Tail rotor pitch on an unmanned helicopter is set by a sleeve that turns with the tail shaft at 4,110 rpm and slides along it, 7 mm outward and 3.5 mm inward from neutral. The shaft is 9.96 mm and has a 3 mm cross pin, square to the blades; counted along it from the boom's centre plane, with the sleeve at neutral, the pin is at 41.5 mm, two 12 x 18 x 4 ball bearings that push the sleeve with up to 210 N sit side by side at 24.5 to 32.5, and two link balls with M3 screws are at 43. The balls' seats lie 24 mm from the shaft's axis along the blades, on opposite sides, each 10.5 mm off the blades' line, clockwise from its blade as seen from the shaft's outer end. One per machine, 30 a year.

The sleeve rubs on a steel shaft all through the flight, so I make it of phosphor bronze and let it run directly on the shaft, without a bush. It is turned and reamed to 10 mm, which gives 0.04 mm of play, and the arms are then milled from a 60 mm disc.

The bearing seat is 11.97 mm, which leaves a gap for retaining compound; a press fit would squeeze the thin wall. Behind it a 13.8 mm shoulder takes the push.

A slot 3.1 mm wide runs through both walls from 33 to 46.5 mm. With a 3 mm pin at 41.5 it allows just the 7 and 3.5 mm of travel, and also turns the sleeve. The two arms are 6 mm thick and centred on 43 mm. They sweep to opposite sides, so that each link runs parallel to the shaft, and end in flats with M3 threads 5.5 mm deep.

The model, in CadQuery:

```python
"""Slider. Turns with the tail shaft, whose pin runs in its slot; the arms carry the balls of the pitch links."""

import cadquery as cq

SIDES = (1, -1)  # the two arms
PITCH = {3: 0.5, 4: 0.7, 5: 0.8, 6: 1, 8: 1.25, 10: 1.5}  # ISO metric coarse
CORE = {3: 2.5, 4: 3.3, 5: 4.2, 6: 5, 8: 6.8, 10: 8.5}
BOND = 0.03  # play of a seat that is fixed with retaining compound
RING_X = 28
PLATE_X = 43
SLIDER_SLOT = (33, 46.5)
TAIL_BALL_R = 24
TAIL_FLAT = 10.5
RING_HALF, RING_LIP = 4.5, 1  # of the ring that holds the two bearings: half its width, and the lip that pushes them outward


def tap(body, point, side, d, depth):
    """Blind thread along Y; the core hole runs three pitches further."""
    plane = cq.Workplane("XZ", origin=point)
    thread = plane.circle(d / 2).extrude(-side * depth)
    core = plane.circle(CORE[d] / 2).extrude(-side * (depth + 3 * PITCH[d]))
    return body.cut(thread).cut(core)


SLIDER_SEAT = RING_X - RING_HALF + RING_LIP, RING_X + RING_HALF

bottom, shoulder = SLIDER_SEAT
top = PLATE_X + 6
seat_r, hub_r, bore_r = (12 - BOND) / 2, 13.8 / 2, 10 / 2
edge = 0.3

# (radius, height) points of the turned hub, with its outer edges and mouths chamfered
hub = (
    cq.Workplane("XZ")
    .polyline([
        (bore_r + edge, bottom),
        (seat_r - edge, bottom),
        (seat_r, bottom + edge),
        (seat_r, shoulder),
        (hub_r - edge, shoulder),
        (hub_r, shoulder + edge),
        (hub_r, top - edge),
        (hub_r - edge, top),
        (bore_r + edge, top),
        (bore_r, top - edge),
        (bore_r, bottom + edge),
    ])
    .close()
    .revolve(360, (0, 0, 0), (0, 1, 0))
)

r = TAIL_BALL_R
arms = (
    cq.Workplane("XY", origin=(0, 0, PLATE_X - 3))
    .polyline([
        (r + 3.5, -TAIL_FLAT),
        (r + 3.5, -1),
        (0, 8.5),
        (3.5 - r, TAIL_FLAT),
        (-r - 3.5, TAIL_FLAT),
        (-r - 3.5, 1),
        (0, -8.5),
        (r - 3.5, -TAIL_FLAT),
    ])
    .close()
    .circle(bore_r)
    .extrude(6)
)

slider = hub.union(arms)
for s in SIDES:
    slider = tap(slider, (s * r, -s * TAIL_FLAT, PLATE_X), s, 3, 5.5)

slot = (
    cq.Workplane("XZ")
    .center(0, sum(SLIDER_SLOT) / 2)
    .slot2D(SLIDER_SLOT[1] - SLIDER_SLOT[0], 3.1, 90)
    .extrude(20, both=True)
)

result = slider.cut(slot)
```
